This hollow shaft carries a robot's forearm and rolls it 300° each way. Distances run back from the forearm's joint face.

- Forearm: a 194 mm bore, 28 mm deep, with sixteen M12 threads on a 174 mm circle.
- Front seal 150 × 180 × 13 at 31 to 44 mm.
- Tapered roller bearings: 130 × 180 × 32 at 48 to 80 mm, and 110 × 150 × 25 at 408 to 433 mm. A KM22 nut (M110 × 2) with an MB22 tab washer preloads them from behind.
- Gear: 105 mm bore, at 456 to 517 mm, with a 28 × 16 × 52 key.
- Rear seal 100 × 120 × 12, ending at 580.5 mm.
- Inside: two 12 mm cables, with an entry seal made for a 72 mm bore.

The forearm bends the shaft with about 7,000 N·m at rest and twice that when it starts. Peak torque is 4,500 N·m. Yearly need: 400.

A 194 mm flange on a shaft 582 mm long would waste most of a steel bar, so I cast it in ductile iron round a core, then turn it and grind the seats.

The diameters fall from front to back: 150, 130, 110, 105 and 100 mm. Every part goes on from the rear. The front bearing's seat is 0.04 mm over size; the rear one is at size, so the nut can move the ring.

Between the bearings the shaft is 112 mm over a 72 mm bore. Its section modulus is 114,000 mm³, so 14,000 N·m gives 123 MPa.

The gear is pressed on with 0.08 mm. At a friction of 0.12 that holds about 3,800 N·m; the key takes the rest of the peak. The washer's slot is cut only to a radius of 50.1 mm, so it leaves the 100 mm end whole. The 15 mm flange lets the screw heads sink into the forearm's bore.

CAD program (CadQuery, mm):

```python
"""Axis 4 shaft. z runs back along it from the level of axis 3, the elbow; the forearm's joint face lies at z = -280."""

import cadquery as cq

FOREARM = 1210  # axis 3 to the wrist centre, along axis 4
LEAD = 0.8  # lead-in chamfer of seats
WIDE_PLAY = 0.12
TIGHT = 0.04  # on the diameter of a ground shank that is pressed in; twice that on large and turned ones
GRIP = 0.02
CLEARANCE = {12: 13.5}

SEAL = (100, 120, 12)  # the rear seal
COVER_BACK = 296
FRONT_BEARING, FRONT_BEARING_X = (130, 180, 32), -232  # 32926
REAR_BEARING, REAR_BEARING_X = (110, 150, 25), 128  # 32922
FRONT_SEAL = (150, 180, 13)
TUBE_BACK = 930
SHAFT_FLANGE = 194
TUBE_BOLTS_GRIP = 15

KEY_4 = (28, 16, 52, 10)

SHAFT_FRONT, SHAFT_BORE = TUBE_BACK - FOREARM, 72
SHAFT_BACK = COVER_BACK + 6
STAGE_3 = (176, 237)  # the gear train's wheel that this shaft carries, from z to z
KEY_X = sum(STAGE_3) / 2
SEAT_D = 105

# steps (diameter, up to z)
outside = [
    (SHAFT_FLANGE - WIDE_PLAY, SHAFT_FRONT + TUBE_BOLTS_GRIP),
    (FRONT_SEAL[0], FRONT_BEARING_X - 2),
    (143, FRONT_BEARING_X),
    (FRONT_BEARING[0] + 2 * GRIP, FRONT_BEARING_X + FRONT_BEARING[2] + 4),
    (112, REAR_BEARING_X - 4),
    (REAR_BEARING[0], STAGE_3[0]),
    (SEAT_D + 2 * TIGHT, STAGE_3[1] + 1),
    (SEAL[0], SHAFT_BACK),
]

# Corners (r, z) along rising z; corners that stand out by 2 or more are chamfered.
corners = [
    (SHAFT_BORE / 2, SHAFT_FRONT + LEAD),
    (SHAFT_BORE / 2 + LEAD, SHAFT_FRONT),
    (outside[0][0] / 2 - LEAD, SHAFT_FRONT),
]
z0 = SHAFT_FRONT + LEAD
for (d, z1), (following, _) in zip(outside, [*outside[1:], (0, 0)]):
    corners.append((d / 2, z0))
    if d - following >= 4:
        corners += [(d / 2, z1 - LEAD), (d / 2 - LEAD, z1)]
    else:
        corners.append((d / 2, z1))
    z0 = z1
corners += [(SHAFT_BORE / 2 + LEAD, SHAFT_BACK), (SHAFT_BORE / 2, SHAFT_BACK - LEAD)]

shaft = cq.Workplane("XZ").polyline(corners).close().revolve(360, (0, 0), (0, 1))

# holes and key seats
key_seat = (
    cq.Workplane("YZ", origin=(SEAT_D / 2 - KEY_4[3], 0, KEY_X))
    .slot2D(KEY_4[2], KEY_4[0], 90)
    .extrude(KEY_4[3] + 1)
)
washer_slot = (
    cq.Workplane("YZ", origin=(SEAL[0] / 2 + 0.1, 0, 196))
    .slot2D(106, 14, 90)
    .extrude(6)
)
screw_holes = (
    cq.Workplane("XY", origin=(0, 0, SHAFT_FRONT - 1))
    .polarArray(87, 11.25, 360, 16)
    .circle(CLEARANCE[12] / 2)
    .extrude(TUBE_BOLTS_GRIP + 3)
)

result = shaft.cut(key_seat).cut(washer_slot).cut(screw_holes)
```
